- First gear of a small battery drive, on the motor's shaft.
- Distances count down from the motor's mounting face, in mm. The shaft is 2 across, knurled, and ends at 7. A fixed boss round it reaches 1.7.
- Mate: nylon wheel of 46 teeth, module 0.5, 20°, profile shift -0.3. Its face lies from 3.8 to 6.8, and its axis is 14 away. The reduction is 4.6:1.
- Speed 6,000 rpm. Torque 0.45 mN m running, 1.7 when the robot's tyres slip, 4 at motor stall.
- Greased, in a closed case, with free room below the shaft's end.
- It must stay on by itself for life and sit at the right height without a gauge.
- 50,000 a year.

A ratio of 4.6:1 against 46 teeth means ten teeth. So few would be undercut, so they are shifted out by 0.3, matching the wheel. Acetal runs quietly against nylon. At stall the tooth force is 4 / 2.5 = 1.6 N. At a tooth's tip that makes 6 x 1.6 x 1.1 / (3 x 0.74²) = 6 MPa at the root.

The risk is a split hub, since only 1 mm of wall lies between root and bore. Three things deal with it. The bore is 1.98 mm, which stretches the hub by 1%. The lower end is closed by 1.2 mm, and the gate stands in its middle, so the melt runs up evenly and leaves no weld line. A plain collar, 6.5 mm across and 0.8 mm high, binds the mouth, 0.5 mm clear of the wheel.

The closed end also stops on the shaft's tip and sets the height. The teeth are 4.9 mm long and overlap the wheel on both sides.

The part in CadQuery (millimetres):

```python
"""Pinion. Its closed end stops on the shaft and takes the gate, so that it has no weld line; a plain collar binds the mouth.
The origin is the middle of the closed end's outer face, 8.2 below the motor's mounting face, and z points up to the motor.
NECK_TOP, BOX_TOP and the constants that end in _Z are heights above the floor under the robot."""

from math import acos, cos, degrees, pi, radians, sin, tan
import cadquery as cq

WALL = 1.8
MODULE = 0.5
PRESSURE = radians(20)
SHIFT = 0.3
BACKLASH = 0.05
PINION_TEETH = 10
GEAR_W = 3
PINION_W = 4
PINION_END = 1.2
PINION_COLLAR = 0.8
SHAFT_D = 2
PRESS = 0.02
PRESS_D = SHAFT_D - PRESS
NECK_TOP = 37.9
BOX_TOP = 46.5
OUTPUT_Z = NECK_TOP + 0.1
COMPOUND_Z = OUTPUT_Z - 0.5
MOTOR_Z = BOX_TOP + WALL
MOTOR_SHAFT_L = 7
MOTOR_PINION_Z = MOTOR_Z - MOTOR_SHAFT_L - PINION_END
polar = lambda r, angle: (r * cos(radians(angle)), r * sin(radians(angle)))


def blind_bore(mouth, floor, d):
    r, lead_in = d / 2, 0.3 if floor > mouth else -0.3
    return (
        cq.Workplane("XZ")
        .polyline([(0, mouth), (r + 0.3, mouth), (r, mouth + lead_in), (r, floor), (0, floor)])
        .close()
        .revolve(360, (0, 0, 0), (0, 1, 0))
    )


def involute(angle):
    return tan(angle) - angle


def gear_outline(teeth):
    """Involute teeth, one of them on +x. Pinions are shifted out."""
    addendum = 0.95
    pitch = MODULE * teeth / 2
    base, tip, root = pitch * cos(PRESSURE), pitch + MODULE * (addendum + SHIFT), pitch - MODULE * (1.25 - SHIFT)
    thickness = MODULE * (pi / 2 + 2 * SHIFT * tan(PRESSURE)) - BACKLASH
    half = lambda r: degrees(thickness / (2 * pitch) + involute(PRESSURE) - involute(acos(min(base / r, 1))))
    flank = (2 * base + tip) / 3
    outline = cq.Workplane("XY").moveTo(*polar(root, half(root) - 360 / teeth))
    for middle in (360 * k / teeth for k in range(teeth)):
        outline = (
            outline.lineTo(*polar(root, middle - half(root)))
            .lineTo(*polar(base, middle - half(base)))
            .threePointArc(polar(flank, middle - half(flank)), polar(tip, middle - half(tip)))
            .lineTo(*polar(tip, middle + half(tip)))
            .threePointArc(polar(flank, middle + half(flank)), polar(base, middle + half(base)))
            .lineTo(*polar(root, middle + half(root)))
        )
    return outline.close()


MOTOR_PINION_W = COMPOUND_Z + PINION_W + GEAR_W + 0.5 - MOTOR_PINION_Z

collar = (
    cq.Workplane("XY", origin=(0, 0, MOTOR_PINION_W))
    .circle(MODULE * (PINION_TEETH + 3) / 2)
    .extrude(PINION_COLLAR)
)

result = (
    gear_outline(PINION_TEETH)
    .extrude(MOTOR_PINION_W)
    .union(collar)
    .cut(blind_bore(MOTOR_PINION_W + PINION_COLLAR, PINION_END, PRESS_D))
)
```
